Two blue LEDs light the eyes of a toy robot. This part gathers their light and keeps it from leaking into the head.

Datum: the inside of the face wall, midway between the eyes; X sideways, Y up.

- Light holes in the wall: 17 mm across, at X ±12.5.
- Two bosses at (0, ±3.9), 4.3 mm across at the wall and 4 mm at their tips, stand 8.5 mm to the rear. The LED board is screwed to the tips, with an LED facing each eye.
- Rivet bosses at (0, ±9.7), 4 mm across, and screw bosses at (±18.4, −11.5), 4.4 mm across, must stay clear. So must the plates that back the ears, with their inner faces at X ±22.6.
- No fasteners of its own, and no rattle.
- It carries no load beyond the board's clamping.
- One per robot, 30,000 a year.

One piece can serve both eyes if a web joins two reflectors, and then the board's own bosses hold it. The web is 12 × 14.4 mm and 1.2 mm thick. Its two 4.4 mm holes slide over the bosses, and its ends at Y ±7.2 stop short of the rivet bosses.

Each reflector is a cone. It opens from 5.6 mm round the LED to 17.2 mm at the wall, slightly more than the light hole, so its edge doesn't show. The outer rim is 19.6 mm across and clears the screw bosses by about 0.9 mm and the ear plates by about 0.3 mm.

The cones are 8.6 mm deep, 0.1 mm more than the bosses are high. The board therefore closes their rear ends, bends slightly and clamps them against the wall. With cones only as deep as the bosses, nothing would press the part against the wall, and cones moulded only 0.05 mm short would leave it to rattle. At 8.6 mm, such cones still keep 0.05 mm of squeeze.

White ABS scatters the light well enough without plating. It is injection moulded, and the cones' slope lets the core draw straight out toward the face.

The model, in build123d:

```python
"""Eye cup. Two reflectors on a web that slides over the eye board's bosses."""

import math
from build123d import *

EASE = 0.1
BOSS_D = 4
EYE_X = 12.5
CUP_DEPTH, CUP_RIM_D, CUP_BASE_D, CUP_WALL, CUP_WEB = 8.6, 19.6, 8.4, 1.2, (12, 14.4)  # 0.1 deeper than the bosses, so that the board clamps it
EYE_SCREWS = [(0, 3.9), (0, -3.9)]


def oblong(w, h, r=0, x=0, y=0):
    return [(x + w / 2, y - h / 2, r), (x + w / 2, y + h / 2, r), (x - w / 2, y + h / 2, r), (x - w / 2, y - h / 2, r)]


def outline(corners, z=0, inset=0):
    """A face at height z through corners (x, y, radius), anticlockwise, drawn in by inset."""
    points, bends = [Vector(x, y, z) for x, y, _ in corners], []
    for k, (point, (_, _, radius)) in enumerate(zip(points, corners)):
        a, b = (point - points[k - 1]).normalized(), (points[(k + 1) % len(points)] - point).normalized()
        turn = math.atan2(a.cross(b).Z, a.dot(b))
        point = point + Vector(-a.Y - b.Y, a.X + b.X) * (inset / (1 + a.dot(b)))
        radius = radius and max(radius - inset * math.copysign(1, turn), min(radius, 0.4))
        run = radius * math.tan(abs(turn) / 2)
        bends.append((point - a * run, point + (b - a).normalized() * radius * (1 / math.cos(turn / 2) - 1), point + b * run))
    edges = []
    for bend, following in zip(bends, bends[1:] + bends[:1]):
        if (bend[2] - bend[0]).length > 1e-6:
            edges.append(Edge.make_three_point_arc(*bend))
        edges.append(Edge.make_line(bend[2], following[0]))
    return Face(Wire(edges))


def turned(profile, axis=Axis.Z, mode=Mode.ADD, on=Plane.XY):
    """Revolves a profile of corners (radius, height) or (radius, height, fillet) about an axis of the plane."""
    along = on.from_local_coords(axis.direction) - on.origin
    across = on.y_dir if axis == Axis.X else on.x_dir
    section = Plane(on.origin, x_dir=across, z_dir=across.cross(along)) * outline([(*p, 0)[:3] for p in profile])
    return revolve(section, Axis(on.origin, along), mode=mode)


rim, base = CUP_RIM_D / 2, CUP_BASE_D / 2
with BuildPart() as cup:
    extrude(outline(oblong(*CUP_WEB, 1)), -CUP_WALL)
    for x in (EYE_X, -EYE_X):
        turned([(0, -CUP_DEPTH), (base, -CUP_DEPTH), (rim, -CUP_WALL + 0.2), (rim, 0), (0, 0)], on=Plane((x, 0, 0)))
        turned([(0, -CUP_DEPTH), (base - CUP_WALL - 0.2, -CUP_DEPTH), (rim - CUP_WALL, -0.6), (rim - CUP_WALL, 0), (0, 0)], on=Plane((x, 0, 0)),
               mode=Mode.SUBTRACT)
    with Locations(*EYE_SCREWS):
        Hole(BOSS_D / 2 + 2 * EASE)

result = cup.part
```
